The batteries of a ward cart ride in a tray that slides in from the left. We need the fixed guide under it, 20 a year.

Set the datum midway between two frame rails, at their top; y points left. The rails are 25 mm wide with axes at y = ±180, and the guide is welded to them. The tray is 105 mm wide and 309 mm long. At its left end two wings carry M4 screws at x = ±68, 14 mm above the tray's underside, and the wings' inner faces come to rest at y = 153. The screws go in from the left, where only a screwdriver reaches.

The hatch's lower edge is 3 mm below the rails' top, and the tray must pass over it level. The loaded tray weighs 8.5 kg; allow three times that for bumps.

One folded sheet can span the rails, steer the tray and hold its screws. I laser-cut it from 1.5 mm stainless 304, which welds to the frame. It is 370 mm long, so each end rests on 17.5 mm of rail, and its floor keeps the tray above the hatch's edge.

Two walls, 12 mm high and 109 mm apart inside, leave the tray 2 mm on each side. They also stiffen the floor. They stop at y = 120, so the weakest place is just beyond them. The 83 N weight bends it there with 1.8 N m, or 47 MPa on 104 mm of flat sheet, and about 140 MPa with the bump allowance.

At the mouth two tabs fold up, 24 mm high, with their outer faces at y = 153. Their 5.4 mm holes at x = ±68 take pressed-in M4 nuts, so no hand has to reach behind.

CAD program (FreeCAD, mm):

```python
"""Tray guide. A shallow channel across both side rails, with a tab on each side of its mouth for the tray's screws."""

import math

import FreeCAD as App
import Part
from FreeCAD import Vector

SIDES = (-1, 1)  # toward -x, toward +x
TRAY_LENGTH = 105
TRAY_WIDTH = 309
TRAY_THICK = 1.5
TRAY_SCREW_X = 68
TRAY_SCREW_UP = 14
GUIDE_LENGTH, GUIDE_WIDTH, GUIDE_HEIGHT, GUIDE_WALL_END = TRAY_LENGTH + 2 * (TRAY_THICK + 2), 370, 12, 120
GUIDE_TAB, GUIDE_TAB_Y = 24, TRAY_WIDTH / 2 - 2 * TRAY_THICK
CLINCH_HOLE = 5.4


def folded(path, thick):
    """Section of a sheet with square bends, inside radius one thickness; the metal lies left of the path."""
    points = [Vector(x, y, 0) for x, y in path]
    lefts = [Vector(0, 0, 1).cross((b - a).normalize()) * thick for a, b in zip(points, points[1:])]
    across = [p + n for p, n in zip(points, [lefts[0], *(a + b for a, b in zip(lefts, lefts[1:])), lefts[-1]])]
    corners = points + across[::-1]
    radii = [0] * len(corners)
    for k in range(1, len(points) - 1):
        left_turn = lefts[k - 1].cross(lefts[k]).z > 0
        radii[k], radii[-1 - k] = (2 * thick, thick) if left_turn else (thick, 2 * thick)

    edges = []
    for k, (corner, radius) in enumerate(zip(corners, radii)):
        after = (k + 1) % len(corners)
        back = (corners[k - 1] - corner).normalize()
        ahead = (corners[after] - corner).normalize()
        start = corner + ahead * radius
        if radius:
            middle = corner + (back + ahead) * (radius * (1 - math.sqrt(0.5)))
            edges.append(Part.Arc(corner + back * radius, middle, start).toShape())
        edges.append(Part.LineSegment(start, corners[after] - ahead * radii[after]).toShape())
    return Part.Face(Part.Wire(edges))


def relief_depth(thick):
    """From a flange's outer face to just past its bend."""
    return 2 * thick + 1


half, end = GUIDE_LENGTH / 2, GUIDE_WIDTH / 2
floor_half = half - relief_depth(TRAY_THICK)
mouth_y = GUIDE_TAB_Y + relief_depth(TRAY_THICK)
floor = Part.makeBox(2 * floor_half, GUIDE_WIDTH, TRAY_THICK, Vector(-floor_half, -end, 0))
mouth = Part.makeBox(GUIDE_LENGTH, end - mouth_y, TRAY_THICK, Vector(-half, mouth_y, 0))

channel = folded([(-half, GUIDE_HEIGHT), (-half, 0), (half, 0), (half, GUIDE_HEIGHT)], TRAY_THICK)
channel.Placement = App.Placement(Vector(0, GUIDE_WALL_END, 0), App.Rotation(Vector(1, 0, 0), 90))
parts = [mouth, channel.extrude(Vector(0, -(GUIDE_WALL_END + end), 0))]

for s in SIDES:
    tab = folded([(GUIDE_TAB_Y, GUIDE_TAB), (GUIDE_TAB_Y, 0), (end, 0)], TRAY_THICK)
    # section x along y, section y along z
    tab.Placement = App.Placement(Vector(s * half, 0, 0), App.Rotation(Vector(1, 1, 1), 120))
    parts.append(tab.extrude(Vector(s * GUIDE_TAB, 0, 0)))
guide = floor.multiFuse(parts).removeSplitter()

for s in SIDES:
    screw = Vector(s * TRAY_SCREW_X, 0, TRAY_THICK + TRAY_SCREW_UP)
    guide = guide.cut(Part.makeCylinder(CLINCH_HOLE / 2, end, screw, Vector(0, 1, 0)))

result = guide
Part.show(result)
```
